Two players of a tabletop football game keep score by pushing a marker along a rail, one on each end of the table. Design the rail. Its ends lie in two holders, in slots 16.3 mm wide and 2.3 mm high that reach 88.3 mm from the middle, where two ribs in the roof leave 1.9 mm for the rail's tip; a 3.5 mm screw passes down through each slot at 84 mm. Between the holders 156 mm are free, and the rail's underside is 6 mm above the board. The marker is 18 mm long, wraps both edges with a 16.4 mm gap and has an 11 mm window; leaves below it press upwards with about 1 N each. Ten scores must be told apart. A child may press down on the marker, whose underside is 4.2 mm above the board. 100,000 a year, used indoors.

A flat ABS strip, 176 × 16 × 2 mm, fits the slots with 0.3 mm to spare and the marker with 0.4 mm. Only the ribs pinch its tips, by 0.1 mm. Moulding gives the marks and the screw holes in one shot.

The marker can move 156 − 18 = 138 mm, so ten scores lie 15.3 mm apart. Each has a tick, 8 mm across the strip, 1.2 mm wide and 0.3 mm deep. The 11 mm window is shorter than a step and shows one tick at a time. Sunk ticks don't catch the marker.

Holes of 3.8 mm at 84 mm to each side let the screws pass, and these then pin the strip.

A strip this thin gives under a finger. With the strip at 6 mm, the marker in the middle rests on the board after 4.2 mm; with the ends held, the bending stress is then about 12 × 2,200 × 4.2 × 2 / 156² = 9 MPa, so it springs back.

Beside a holder it does not. The marker's far edge is then 18 mm from the holder, and to press it down to the board would take 3 × 2,200 × 1 × 4.2 × 156 / (18² × 138) = 97 MPa. ABS yields at about 45 MPa, which some 34 N on that edge already reach, so a child could bend the strip for good or break it. The designer of the holders is therefore asked to lower their slots by 3.2 mm, which puts the strip's underside 2.8 mm and the marker's 1 mm above the board. The same sum then gives 23 MPa, about half the yield, so the strip springs back there too. In the middle, little more than 1 N then brings the marker down to the board, and it slides along on that. The slots keep their size and reach, so the strip has the same shape at either height, but no table should be sold before they are lowered.

The part in FreeCAD (millimetres):

```python
"""Score strip. z = 0 is its underside, 2.8 mm above the board once the slots are lowered."""

import FreeCAD as App
import Part
from FreeCAD import Vector

COUNTER_SPAN = 156
POSITIONS = 10
STRIP_W = 16
STRIP_T = 2
STRIP_L = 176
TICK_L, TICK_W, TICK_DEPTH = 8, 1.2, 0.3
HOLDER_L = 12
COUNTER_CLEAR = 3.8
COUNTER_SCREW_Y = (COUNTER_SPAN + HOLDER_L) / 2
SLIDER_L = 18
SCORE_STEP = (COUNTER_SPAN - SLIDER_L) / (POSITIONS - 1)

strip = Part.makeBox(STRIP_W, STRIP_L, STRIP_T, Vector(-STRIP_W / 2, -STRIP_L / 2, 0))

holes = [
    Part.makeCylinder(COUNTER_CLEAR / 2, STRIP_T + 2, Vector(0, y, -1))
    for y in (-COUNTER_SCREW_Y, COUNTER_SCREW_Y)
]

ticks = []
for i in range(POSITIONS):
    y = (i - (POSITIONS - 1) / 2) * SCORE_STEP
    corner = Vector(-TICK_L / 2, y - TICK_W / 2, STRIP_T - TICK_DEPTH)
    ticks.append(Part.makeBox(TICK_L, TICK_W, TICK_DEPTH + 1, corner))

result = strip.cut(holes + ticks)
Part.show(result)
```
